We need a screw cap for the coolant bottle of a portable drill. The bottle's neck is 47 mm across, and heights are measured down from its rim. A right-hand thread of 4 mm pitch winds one and a half turns round the neck, between about 10 and 1 mm down, and stands out 1.2 mm. The bottle's shoulder lies 19.5 mm down and meets the neck in a 4 mm radius.

A foam ring, 50 mm outside, 40 mm inside and 3 mm thick, seals on the rim and should be squeezed to 2 mm. It must stay in the cap when the cap is off.

The coolant is cutting oil and runs out at the bottom by gravity alone, so air has to get in. Fitters open the cap with oily gloves, many times a week. 1,500 a year; keep the mould simple.

Polypropylene stands cutting oil and is springy, and that decides the mould. The inner thread stands in only 0.9 mm on a 50 mm bore. The cap stretches under 4% and strips off a plain core, so no unscrewing core is needed.

The thread has the neck's 4 mm pitch and one and a half turns, and overlaps the neck's thread by about 0.65 mm. The skirt reaches 16.5 mm down, over 1 mm clear of the shoulder and its radius, so the foam meets the rim before the skirt can touch. The foam ring is a tight fit in the bore and stays there.

Outside, the cap is 55 mm across, with six groups of five fine grooves for gloved fingers. They stop 2 mm above the lower edge.

A 1.2 mm hole in the middle of the top lets air in through the foam ring's open centre. The price is that a full bottle drips if the drill lies on its side.

CAD program (FreeCAD, mm):

```python
"""Bottle cap, as it sits on the bottle. z counts up from the drill's sole; the neck's rim is at NECK_TOP."""

import FreeCAD as App
import Part
from FreeCAD import Vector
from math import radians, tan


NECK_R = 23.5
NECK_TOP = 445.5
THREAD_Z = 437
THREAD_PITCH = 4
THREAD_TURNS = 1.5
LINER_GAP = 2

ORIGIN = Vector(0, 0, 0)
Z_AXIS = Vector(0, 0, 1)


def bead(radius, depth, width, z, start):
    """A right-hand thread that stands in by depth from a wall of this radius; it begins at the angle start, and z is the height of its middle at angle 0."""
    root, flank = 0.3, 0.75  # run along the axis for each 1 of depth; the crest has draft
    section = [
        Vector(radius + out, 0, z + s * (width / 2 + flank * out))
        for out, s in ((root, -1), (-0.94 * depth, -1), (-depth, 1), (root, 1))
    ]
    profile = Part.makePolygon(section + section[:1])
    helix = Part.makeHelix(THREAD_PITCH, THREAD_PITCH * THREAD_TURNS, radius)
    helix.translate(Vector(0, 0, z))
    thread = Part.Wire(helix).makePipeShell([profile], True, True)
    thread.rotate(ORIGIN, Z_AXIS, start)
    thread.translate(Vector(0, 0, THREAD_PITCH * start / 360))
    return thread


inner, low, ceiling, high = NECK_R + 1.45, 429, NECK_TOP + LINER_GAP, 450

points = [
    Vector(x, 0, z)
    for x, z in (
        (27.5, low), (27.2, high - 0.8), (26.4, high), (0, high),
        (0, ceiling), (inner - 0.15, ceiling), (inner + 0.15, low),
    )
]
cap = Part.Face(Part.makePolygon(points + points[:1])).revolve(ORIGIN, Z_AXIS, 360)
cap = cap.fuse(bead(inner, 0.9, 2.4, THREAD_Z - 1.45, -90))  # it bears on the underside of the neck's thread

depth = high - (low + 2)
flute = Part.makeCone(0.9 - depth * tan(radians(0.5)), 0.9, depth, Vector(27.7, 0, low + 2))
flutes = []
for group in range(6):
    for k in range(5):
        cutter = flute.copy()
        cutter.rotate(ORIGIN, Z_AXIS, 60 * group + 5.5 * k + 18)
        flutes.append(cutter)
cap = cap.cut(flutes)

top = high - ceiling
vent = Part.makeCone(0.6, 0.6 - top * tan(radians(2)), top, Vector(0, 0, ceiling))
cap = cap.cut(vent)

result = cap
Part.show(result)
```
